This disc hangs a scan head of at most 30 kg, itself included, under a rotary table; 20 a year. From the table's axis, with angles from the x axis: the table has a 59.6 mm spigot 4 mm long and six M6 threads on a 76 mm circle from 45°; a shroud's ring below, 480 mm inside and 680 mm outside, takes eight M4 screws on a 504 mm circle from 22.5°; three sensor brackets each take two M5 screws, the first at (-46.5, 115) and (-46.5, 185), the others turned by 120°; a board takes M3 screws at x ±34, y -86 and -174; four M20 x 1.5 cable glands sit at radius 215, at -105°, -90°, -10° and 20°, with M5 clips at radius 210, -60° and radius 235, -45°. Two M8 screw heads at radius 93, at -25.1° and 205.1°, stop the table against 84 N m.

Everything on the head hangs from this one plate, so weight counts. In 8 mm aluminium it weighs 4.7 kg; in steel of the same thickness it would take 13.7 kg of the 30. The outline and the 60 mm bore are laser-cut, and the many small holes are drilled in a jig.

At 530 mm across, it overlaps the shroud's ring by 25 mm and leaves 13 mm outside the M4 screws' centres. These pass down through the lid into the ring, so the shroud drops off while the sensors keep their places on the lid.

Brackets, glands, clips and board screw into threads in the plate, which saves nuts above and below. The M8 stop screws do the same. Each head meets the flat side of a 60 mm wide dog, which pushes on it 85.5 mm from the axis. At full torque one head takes 84 / 0.0855 = 980 N, on 8 mm of thread.

CAD program (CadQuery, mm):

```python
"""Hood lid."""

import math
import cadquery as cq

BOARD_HOLES = (68, 88)
TABLE_CIRCLE = 76
TABLE_RANGE = 92
TABLE_DOG = (60, 30, 68)
TABLE_LUG_R = 93
LID_D, LID_T, LID_BORE, LID_CIRCLE, LID_SCREWS = 530, 8, 60, 504, 8
GLAND_CIRCLE = 430
GLAND_ANGLES = (-90, -10, 20, -105)
CLIP_SCREW = 20  # DIN 3016-1
CLIPS = {1: (230, -60), 2: (255, -45)}  # radius and angle of the held cable, by its gland's place in GLAND_ANGLES, counted from 0; the clip's screw sits 20 nearer the axis
EYE = (45, 130, 80)
EYE_RADIUS = 150
EYE_ANGLES = (90, 210, 330)
EYE_SCREWS = 70
TRIGGER_AT = (0, -130)
CLEARANCE = {3: 3.4, 4: 4.5, 5: 5.5, 6: 6.6, 8: 9, 10: 11, 12: 13.5}
CAP_HEAD = {3: 5.5, 4: 7, 5: 8.5, 6: 10, 8: 13, 12: 18}


def grid(dx, dy, centre=(0, 0)):
    return [(centre[0] + i * dx / 2, centre[1] + j * dy / 2) for i in (-1, 1) for j in (-1, 1)]


def polar(radius, angle):
    return radius * math.cos(math.radians(angle)), radius * math.sin(math.radians(angle))


def across(width):
    return -width / 2, width / 2


def turned(x, y, angle):
    a = math.radians(angle)
    return x * math.cos(a) - y * math.sin(a), x * math.sin(a) + y * math.cos(a)


GLAND_POINTS = [polar(GLAND_CIRCLE / 2, angle) for angle in GLAND_ANGLES]
CLIP_POINTS = [polar(radius - CLIP_SCREW, angle) for radius, angle in CLIPS.values()]
EYE_POINTS = [
    turned(-EYE[0] / 2 - 24, EYE_RADIUS + y, angle - 90)
    for angle in EYE_ANGLES
    for y in across(EYE_SCREWS)
]
TRIGGER_POINTS = grid(*BOARD_HOLES, TRIGGER_AT)
TABLE_LUG_ANGLE = TABLE_RANGE + math.degrees(math.asin((TABLE_DOG[0] + CAP_HEAD[8]) / 2 / TABLE_LUG_R))
TABLE_LUGS = [polar(TABLE_LUG_R, 90 + way * TABLE_LUG_ANGLE) for way in (1, -1)]

lid = (
    cq.Workplane("XY")
    .circle(LID_D / 2)
    .circle(LID_BORE / 2)
    .extrude(LID_T)
    .faces(">Z")
    .workplane(origin=(0, 0, LID_T))
    .polarArray(TABLE_CIRCLE / 2, 45, 360, 6)
    .hole(CLEARANCE[6])
    .polarArray(LID_CIRCLE / 2, 180 / LID_SCREWS, 360, LID_SCREWS)
    .hole(CLEARANCE[4])
    .pushPoints(GLAND_POINTS)
    .hole(20)
    .pushPoints(CLIP_POINTS + EYE_POINTS)
    .hole(5)
    .pushPoints(TRIGGER_POINTS)
    .hole(3)
    .pushPoints(TABLE_LUGS)
    .hole(8)
)

result = lid
```
